On a drone's left wing, a motor arm and an antenna mast meet the wing within one short section. Design that section's shell. Datum: where the axes of the 25 mm main spar and the 20 mm arm meet. The arm itself ends 40 forward of it.
- It runs from 37 inboard to 57 outboard. Chord 314 to 304, 15% thick, 7.3% camber, set 2.5° nose up. The nose lies 115 to 110 forward and 12 to 13 down.
- Rear spar: 14 diameter, 123 aft, 7.5 down.
- A separate fitting, 30 wide and centred on the arm, ties the arm to both spars and carries the rotor's 52 N. It slides on from outboard and reaches 68 forward. Seen along the spars, it has a 31 ring round the main spar with a boss 10 wide that rises 20 above the datum, a 19 ring round the rear spar, a web between them that narrows from 29 to 15 deep, and a 27 socket for the arm. Its locking screw, head 7.4, enters from below at the datum.
- The arm leaves through the nose.
- The mast's foot is 25 across with a 10 mm spigot, 9 long and flatted aft. It sits 18 inboard and 40 aft, leaning 6° aft.
- The motor controller's leads leave through a 20 x 11 rubber seal in the lower nose, 29 outboard and 15 down.
- Yearly need: two.

The fitting carries the thrust, so the shell has to hold spars, arm and mast in line and let everything in. Sintered PA12 suits a part with this many openings and only two made a year.

The skin is 1.4 thick, and ribs, webs and spar sleeves are 2, because arm and mast both shake this section. The sleeves stop at the fitting's inner face, and the outer rib is cut to the fitting's outline with about half a millimetre round it, so it slides in along the spars. An 8.5 hole below passes the locking screw. A block in the nose supports the arm in a 20.3 bore.

Under the mast, crossed ribs back up a sunk seat and a 10.2 socket. A flat in the socket matches the spigot's, so the antenna cannot be fitted turned. The lead seal has its own walled slot. The top also has a half-round port, 23 x 46, and a 24 x 5 vent.

The model, in FreeCAD:

```python
"""Left band.

x runs outboard from the aircraft's middle, y aft, z up. The brief's datum lies at (336, 100, 0). The node is the fitting that ties the arm to the spars.
"""

import math
import FreeCAD as App
import Part
from FreeCAD import Vector

WALL = 1.2  # the fuselage's; this shell's skin is 0.2 thicker
STOUT = 2.0  # ribs, webs and sleeves that take a rotor's thrust or a spar's end
EDGE = 1.2  # blunt trailing edges
BOND = 0.3  # glue gap round a tube, on the diameter
ROOT, KINK = 185, 705
ROOT_FOIL = (-22, -12, 326, 0.15, 0.072, 2.4)
KINK_FOIL = (8, -14, 272, 0.15, 0.076, 2.9)
BAND_IN, BAND_OUT = 299, 393
SPAR_Y = 100
SPAR_D = 25
REAR_Y = 223
REAR_Z = -7.5
REAR_D = 14
POWDER_D = 6
ARM_X, ARM_D = 336, 20
ESC_SLOT_AT = (365, -15)
ESC_SLOT = (20, 11)
GROMMET_Y = (-7, 7)
MAST_X = 318
MAST_Y = 140
MAST_LEAN = 6
FOOT_D = 25
FOOT_SPIGOT = 10
FOOT_SPIGOT_L = 9
FOOT_STEM = 7.9
SPIGOT_FLAT = 4.3
FLAT_L = 6
PORT_AT, PORT_SIZE, VENT_Y = (336, 80), (23, 46), 184
FAR = 2000


def around(middle, size):
    return middle - size / 2, middle + size / 2


def block(xs, ys, zs):
    """A box between two values on each axis."""
    return Part.makeBox(xs[1] - xs[0], ys[1] - ys[0], zs[1] - zs[0], Vector(xs[0], ys[0], zs[0]))


def rod(a, b, d):
    """A boss or a bore from one point to another."""
    a, b = Vector(a), Vector(b)
    return Part.makeCylinder(d / 2, (b - a).Length, a, b - a)


def lead_in(mouth, inward, d, size=0.5):
    """A 45 degree chamfer at the mouth of a bore."""
    return Part.makeCone(d / 2 + size, d / 2 - 0.1, size + 0.1, Vector(mouth), Vector(inward))


def outline(*runs):
    """A wire from runs of points: two make a line, three an arc, more a spline. Lines close the gaps between them."""
    edges = []
    for run, after in zip(runs, runs[1:] + runs[:1]):
        if len(run) == 2:
            edges.append(Part.makeLine(*run))
        elif len(run) == 3:
            edges.append(Part.Arc(*run).toShape())
        elif len(run) > 3:
            spline = Part.BSplineCurve()
            spline.interpolate(Points=run, Parameters=[float(k) for k in range(len(run))])
            edges.append(spline.toShape())
        if (after[0] - run[-1]).Length > 1e-6:
            edges.append(Part.makeLine(run[-1], after[0]))
    return Part.Wire(edges)


def corners(points, radius=0):
    """A face from its corners, rounded if there is a radius."""
    runs = []
    for before, point, after in zip(points[-1:] + points[:-1], points, points[1:] + points[:1]):
        if not radius:
            runs.append([point])
            continue
        a = (before - point).normalize()
        b = (after - point).normalize()
        half = a.getAngle(b) / 2
        reach = radius / math.tan(half)
        middle = point + (a + b).normalize() * (radius / math.sin(half) - radius)
        runs.append([point + a * reach, middle, point + b * reach])
    return Part.Face(outline(*runs))


def foil(nose_y, nose_z, chord, thick, camber, incidence):
    """NACA four-digit thickness on a parabolic camber line."""
    def point(u):
        s = u * u
        half = 5 * thick * chord * (0.2969 * math.sqrt(s) - 0.126 * s - 0.3516 * s**2 + 0.2843 * s**3 - 0.1036 * s**4) + s * EDGE / 2
        return Vector(0, nose_y + chord * s, nose_z + chord * s * (4 * camber * (1 - s) - math.tan(math.radians(incidence))) + math.copysign(half, u))
    return point


def inset(profile, u, wall):
    along = (profile(u + 1e-4) - profile(u - 1e-4)).normalize()
    return profile(u) + Vector(0, along.z, -along.y) * wall


def skin_at(profile, y, side, wall=0):
    """The point at y on the upper (1) or lower (-1) side."""
    return inset(profile, side * math.sqrt((y - profile(0).y) / (profile(1).y - profile(0).y)), wall)


def section(profile, wall=0, steps=14):
    end = 0.98 if wall else 1
    return outline([inset(profile, end * k / steps, wall) for k in range(steps, -steps - 1, -1)])


def wing(x):
    root, kink = foil(*ROOT_FOIL), foil(*KINK_FOIL)
    share = (x - ROOT) / (KINK - ROOT)
    return lambda u: Vector(x, 0, 0) + root(u) * (1 - share) + kink(u) * share


MAST_PLANE = App.Placement(
    Vector(MAST_X, MAST_Y, skin_at(wing(MAST_X), MAST_Y, 1).z - 1.2),
    App.Rotation(Vector(1, 0, 0), -MAST_LEAN),
)


def on_mast(shape):
    return shape.transformed(MAST_PLANE.toMatrix())


def wing_body(x0, x1, wall=0):
    return Part.makeLoft([section(wing(x), wall) for x in (x0, x1)], True, True)


def web(y, x1, sleeve, z=0):
    """A shear web to leave standing in a panel's room, with a sleeve for a spar."""
    wall = block((0, x1), around(y, STOUT), (-80, 80))
    return wall.fuse(rod((0, y, z), (x1, y, z), sleeve + BOND + 2 * STOUT))


def spar_bore(y, d, x0, x1, z=0):
    return [
        rod((x0 - 1, y, z), (x1 + 1, y, z), d + BOND),
        lead_in((x0, y, z), (1, 0, 0), d + BOND, 0.4),
    ]


def wing_windows(x, thick, margin=4):
    """Ways for cables and powder through the rib at x, one into each cell of the wing."""
    profile = wing(x)
    reach = Vector(thick + 0.5, 0, 0)
    tools = []
    for a, b in ((profile(0).y + 18, SPAR_Y - 18), (SPAR_Y + 18, REAR_Y - 14)):
        points = [skin_at(profile, y, 1, margin) for y in (a, (a + b) / 2, b)]
        points += [skin_at(profile, y, -1, margin) for y in (b, a)]
        tools.append(corners(points, 2.5).translated(reach * -1).extrude(reach * 2))
    on_camber = (skin_at(profile, REAR_Y + 15, 1) + skin_at(profile, REAR_Y + 15, -1)) * 0.5
    tools.append(rod(on_camber - reach, on_camber + reach, POWDER_D))
    return tools


NODE_FROM, NODE_W, NODE_RING, NODE_REAR_RING, NODE_SOCKET, NODE_WEB, BOSS_TOP = 32, 30, 31, 19, 27, (29, 15), 20


def node_web(x, play=0):
    """Deepest at the main spar, where the rotor's moment is largest."""
    front, rear = NODE_WEB
    return corners([
        Vector(x, SPAR_Y, -front / 2 - play),
        Vector(x, REAR_Y, REAR_Z - rear / 2 - play),
        Vector(x, REAR_Y, REAR_Z + rear / 2 + play),
        Vector(x, SPAR_Y, front / 2 + play),
    ])


def node_ring(x):
    """Room for the ring round the main spar and the boss on it."""
    r = NODE_RING / 2 + 0.5
    y0, y1 = around(SPAR_Y, 11)
    z = math.sqrt(r**2 - (11 / 2) ** 2)
    return Part.Face(outline(
        [Vector(x, y1, -z), Vector(x, SPAR_Y + r, 0), Vector(x, y1, z)],
        [Vector(x, y1, BOSS_TOP + 0.5)],
        [Vector(x, y0, BOSS_TOP + 0.5)],
        [Vector(x, y0, z), Vector(x, SPAR_Y - r, 0), Vector(x, y0, -z)],
        [Vector(x, y0, -r)],
        [Vector(x, y1, -r)],
    ))


def make_left_band():
    node_x = ARM_X - NODE_W / 2
    room = wing_body(BAND_IN + STOUT, BAND_OUT - STOUT, WALL + 0.2)
    for tool in (
        web(SPAR_Y, node_x, SPAR_D),
        web(REAR_Y, node_x, REAR_D, REAR_Z),
        block(around(ARM_X, ARM_D + 5), (-50, NODE_FROM - 1), (-50, 50)),
        on_mast(rod((0, 0, -3), (0, 0, 10), FOOT_D + 3)),
        on_mast(rod((0, 0, -FOOT_SPIGOT_L), (0, 0, 0), FOOT_SPIGOT + 5)),
        # Crossed ribs under the mast
        block(around(MAST_X, STOUT), (SPAR_Y, REAR_Y), (6, 60)),
        block((0, FAR), around(MAST_Y, STOUT), (16.5, 60)),
        block(around(ESC_SLOT_AT[0], ESC_SLOT[0] + 3), (-50, GROMMET_Y[1]), (-50, ESC_SLOT_AT[1] + ESC_SLOT[1] / 2 + 1.5)),
    ):
        room = room.cut(tool)

    tools = [room]
    tools += spar_bore(SPAR_Y, SPAR_D, BAND_IN, node_x)
    tools += spar_bore(REAR_Y, REAR_D, BAND_IN, node_x, REAR_Z)
    tools.append(rod((ARM_X, -50, 0), (ARM_X, NODE_FROM, 0), ARM_D + BOND))
    tools += wing_windows(BAND_IN, STOUT)

    # The node goes in through the outer rib
    x0, x1 = around(BAND_OUT, 2 * (STOUT + 0.5))
    through = Vector(x1 - x0, 0, 0)
    tools += [
        node_ring(x0).extrude(through),
        block((x0, x1), (NODE_FROM - 0.5, SPAR_Y), around(0, NODE_SOCKET + 1)),
        node_web(x0, 0.5).extrude(through),
        rod((x0, REAR_Y, REAR_Z), (x1, REAR_Y, REAR_Z), NODE_REAR_RING + 0.8),
    ]
    tools.append(rod((ARM_X, SPAR_Y, -40), (ARM_X, SPAR_Y, -10), 8.5))

    # Way out for the speed controller's leads
    x0, x1 = around(ESC_SLOT_AT[0], ESC_SLOT[0])
    z0, z1 = around(ESC_SLOT_AT[1], ESC_SLOT[1])
    y = GROMMET_Y[1]
    slot = corners([Vector(x0, y, z0), Vector(x1, y, z0), Vector(x1, y, z1), Vector(x0, y, z1)], 3)
    tools.append(slot.extrude(Vector(0, -30, 0)))

    # Half-round port, vent slot and mast seat
    x, y = PORT_AT
    y0, y1 = around(y, PORT_SIZE[1])
    port = Part.Face(outline([Vector(x, y1, 15), Vector(x - PORT_SIZE[0], y, 15), Vector(x, y0, 15)]))
    tools.append(port.extrude(Vector(0, 0, 30)))
    x0, x1 = around(MAST_X + 2, 24 - 5)
    y0, y1 = around(VENT_Y, 5)
    vent = Part.Face(outline(
        [Vector(x1, y0, 10), Vector(x1 + 2.5, VENT_Y, 10), Vector(x1, y1, 10)],
        [Vector(x0, y1, 10), Vector(x0 - 2.5, VENT_Y, 10), Vector(x0, y0, 10)],
    ))
    tools.append(vent.extrude(Vector(0, 0, 30)))
    tools.append(on_mast(rod((0, 0, 0), (0, 0, 10), FOOT_D + 0.6)))
    tools.append(on_mast(rod((0, 0, -2.5 * FOOT_SPIGOT_L), (0, 0, 1), FOOT_SPIGOT + 0.2)))

    band = wing_body(BAND_IN, BAND_OUT)
    for tool in tools:
        band = band.cut(tool)
    flat = block(around(0, FOOT_STEM), (SPIGOT_FLAT + 0.1, FOOT_SPIGOT / 2 + 1), (-FOOT_SPIGOT_L, FLAT_L - FOOT_SPIGOT_L - 0.5))  # for the foot's flat
    return band.fuse(on_mast(flat)).removeSplitter()


result = make_left_band()
Part.show(result)
```
